In the nose of a spraying drone a platform carries the flight electronics above a power board. One per craft, 3,000 a year.

Positions from the board's centre, in mm, y forward:

- Four posts with M3 threads hold the platform at (±46, ±28).
- The flight controller, 72 × 36, is taped on at (0, −17). It must lie flat, since it senses tilt.
- A 2.4 mm lead comes up from the power board at (26, 9) and runs to the flight controller's front edge.
- A radio receiver, 20 × 34, is taped on at (−50, 1).
- A satellite receiver with a compass stands on two M3 posts at (±14, 51). Nothing magnetic is allowed near it.
- The body narrows toward the nose: free width is ±100 at y 0, ±85 at y 28 and ±52 at y 58.

The three units weigh 140 g, and a hard landing gives 6.5 g. The space is closed but can be damp.

The load is small: 0.14 × 9.81 × 6.5 = 9 N. What counts is a flat, non-magnetic surface with holes in the right places. A flat blank of 1.5 mm aluminium 5052-H32 does that. It is laser cut, tumbled and anodised, and at 3,000 a year it needs no tool.

The outline is 124 mm wide and 94 mm long, which takes both taped units. From y 28 forward it narrows to 60 mm at the front edge, following the nose while still carrying the compass posts at y 51. Corners are rounded to 4 mm.

All six holes are 3.4 mm, for M3 screws: four on the posts and two for the compass. Two slots of 20 × 8 mm lie just in front of the flight controller. The right one lets the power board's lead through; the left one keeps the plate symmetrical, so that it fits either face up.

There are no bends, so nothing tilts the controller but the posts themselves.

The model, in FreeCAD:

```python
"""Controller tray."""

import FreeCAD as App
import Part
from FreeCAD import Vector

CORNERS = [(1, 1), (-1, 1), (-1, -1), (1, -1)]  # front right, front left, rear left, rear right
M3 = 3.4
TRAY_CORNER = 4
BOARD_Y = 222
BOARD_HOLE = (46, 28)
TRAY_T = 1.5
TRAY_SLOT, TRAY_SLOTS = (20, 8), [(-26, 8), (26, 8)]
SATELLITE_Y = 278
MAST_SPOTS = [(-14, -5), (14, -5)]


def four(x, y):
    return [(sx * x, sy * y) for sx, sy in CORNERS]


def both(half):
    """A whole outline from its right half."""
    return list(half) + [(-x, y) for x, y in reversed(half) if x]


def plate(plan, corner, holes, thick):
    """A clockwise outline with rounded corners, and holes as (x, y, diameter)."""
    points = [Vector(x, y, 0) for x, y in plan[::-1]]
    outline = Part.makePolygon(points + points[:1])
    part = Part.Face(outline).extrude(Vector(0, 0, thick))
    upright = [e for e in part.Edges if e.BoundBox.ZLength > thick / 2]
    part = part.makeFillet(corner, upright)
    return part.cut([Part.makeCylinder(d / 2, thick, Vector(x, y, 0)) for x, y, d in holes])


def slot(x, y, length, width, thick):
    """A slot along x with round ends, centred on (x, y)."""
    r = width / 2
    s = length / 2 - r
    a, b = Vector(x - s, y - r, 0), Vector(x + s, y - r, 0)
    c, d = Vector(x + s, y + r, 0), Vector(x - s, y + r, 0)
    outline = Part.Wire([
        Part.LineSegment(a, b).toShape(),
        Part.Arc(b, Vector(x + s + r, y, 0), c).toShape(),
        Part.LineSegment(c, d).toShape(),
        Part.Arc(d, Vector(x - s - r, y, 0), a).toShape(),
    ])
    return Part.Face(outline).extrude(Vector(0, 0, thick))


TRAY_PLAN = both([(30, 58), (62, 28), (62, -36)])
TRAY_HOLES = [(x, y, M3) for x, y in four(*BOARD_HOLE) + [(x, y + SATELLITE_Y - BOARD_Y) for x, y in MAST_SPOTS]]

tray = plate(TRAY_PLAN, TRAY_CORNER, TRAY_HOLES, TRAY_T)
tray = tray.cut([slot(x, y, *TRAY_SLOT, TRAY_T) for x, y in TRAY_SLOTS])

result = tray
Part.show(result)
```
